Design the hub of a robot vacuum's drive wheel; one fits either side. It carries 15 N and 0.4 N m for a second at a time. Datum: middle of the tread, z outboard; mm.

- Axle: 4.46 square with corners turned to 5.8, from z -3.7 to a shoulder at z 4.5.
- An M2.5 screw with an 8 mm washer clamps from inboard. Washers and head stand 3.4 high, and must not pass the tyre's side.
- A 12 mm thrust washer runs on the outboard end at z 4.5.
- Tyre: rubber, 61.7 bore, 15 wide, with 20 pockets, 3.5 × 5, to 64.6 diameter.
- Gearbox side: fixed disc at z 8.7; from it a ring of 20.6 bore reaches z 5.2, and a 12.4 boss z 5.5. Hair must not reach the bush.
- 600,000 a year.

The screw head decides the shape: the inboard face is dished, with its centre at z -3.8, so head and washers end at z -7.2, just inside the tyre's 7.5.

ABS, injection moulded, is stiff enough at 15 N and cheap at this volume. The mould parts at mid-rim, through the 20 keys, so the rim tapers slightly both ways and the seam hides under the tyre. At 63.2 mm the rim stretches the tyre by 2.4%. The keys, 0.7 mm high, carry 0.4 / 0.0316 = 13 N between them, so the drive does not rest on friction alone.

Rim and face are 1.5 and 1.8 mm thick, joined by six ribs, which draft thins from 1.1 to 1.2 mm at the face to 0.9 mm at their top. A 4.5 mm square socket with a lead-in takes the torque. The hub is 0.1 mm longer than the axle's square, so the washer grips plastic before it seats on steel. A thin ring stands between the gearbox's ring and boss, and makes hair turn twice on its way to the bush.

The model, in build123d:

```python
"""Hub."""

from functools import cache
from build123d import *

WALL = 1.8
DRAFT = 1
BUSH_BOSS_D = 12.4
SEAL_D = 23
SEAL_T = 1.2
TYRE_W = 15
TYRE_Z = -21.2
LUGS = 20
RIM_D = 63.2
RIM_T = 1.5
KEY_H, KEY_W, KEY_L = 0.7, 3.5, 5  # the rim's keys in the tyre
HUB_Z, HUB_FACE_Z, HUB_BOSS_D, HUB_RIBS = -16.7, -25, 10.4, 6
SQUARE = 4.5
CUT = Mode.SUBTRACT


def polygon(points, inset=0):
    with BuildSketch() as sketch:
        Polygon(*points, align=None)
        if inset:
            offset(amount=-inset, kind=Kind.INTERSECTION)
    return sketch.sketch


def rectangle(xs, ys, radius=0):
    with BuildSketch() as sketch:
        with Locations((sum(xs) / 2, sum(ys) / 2)):
            Rectangle(abs(xs[1] - xs[0]), abs(ys[1] - ys[0]))
        if radius:
            fillet(sketch.vertices(), radius)
    return sketch.sketch


def around(middle, size):
    return middle - size / 2, middle + size / 2


def pad(sketch, z0, z1, draft=DRAFT, mode=Mode.ADD):
    """Extrudes a sketch from z0 up or down to z1, narrowing by the draft."""
    solid = extrude(sketch, abs(z1 - z0), taper=draft, mode=Mode.PRIVATE)
    solid = Pos(0, 0, z0) * (solid if z1 > z0 else solid.mirror(Plane.XY))
    if mode != Mode.PRIVATE:
        add(solid, mode=mode)
    return solid


def turned(profile, mode=Mode.ADD):
    """Revolves a profile of (radius, z) about z."""
    return revolve(Plane.XZ * polygon(profile), Axis.Z, mode=mode)


def rim_keys(mode):
    with PolarLocations(RIM_D / 2 + KEY_H, LUGS):
        Box(KEY_H + 1, KEY_W, KEY_L, align=(Align.MAX, Align.CENTER, Align.CENTER), mode=mode)


@cache
def make_hub():
    rim, half, boss_r = RIM_D / 2, TYRE_W / 2, HUB_BOSS_D / 2
    face, back, inner = HUB_FACE_Z - TYRE_Z, HUB_Z - TYRE_Z, RIM_D / 2 - RIM_T
    seal = (SEAL_D / 2 - SEAL_T + BUSH_BOSS_D / 2) / 2
    with BuildPart() as hub:
        # rim, dished face and boss
        turned([(0, face), (boss_r + 1, face), (inner - 0.1, 1 - half), (inner, -half), (rim - 0.1, -half), (rim, 0), (rim - 0.1, half),
                (inner + 0.1, half), (inner - 0.15, 1 + WALL - half), (boss_r + 0.1, face + WALL), (boss_r, back), (0, back)])
        # labyrinth ring and ribs
        turned([(seal - 0.7, face + 1), (seal + 0.7, face + 1), (seal + 0.5, half - 0.2), (seal - 0.5, half - 0.2)])
        rib = pad(rectangle((boss_r - 1, inner + 0.8), around(0, 1.3)), -half, back - 0.5, mode=Mode.PRIVATE)
        rib &= turned([(0, face + 1), (rim, 2 - half), (rim, half), (0, half)], Mode.PRIVATE)
        with PolarLocations(0, HUB_RIBS):
            add(rib)
        rim_keys(Mode.ADD)
        # square socket with a lead-in
        pad(rectangle(around(0, SQUARE), around(0, SQUARE), 0.5), face, back, 0, CUT)
        pad(rectangle(around(0, SQUARE + 0.3), around(0, SQUARE + 0.3), 0.65), back, back - 0.6, 17, CUT)
    return hub.part


result = make_hub()
```
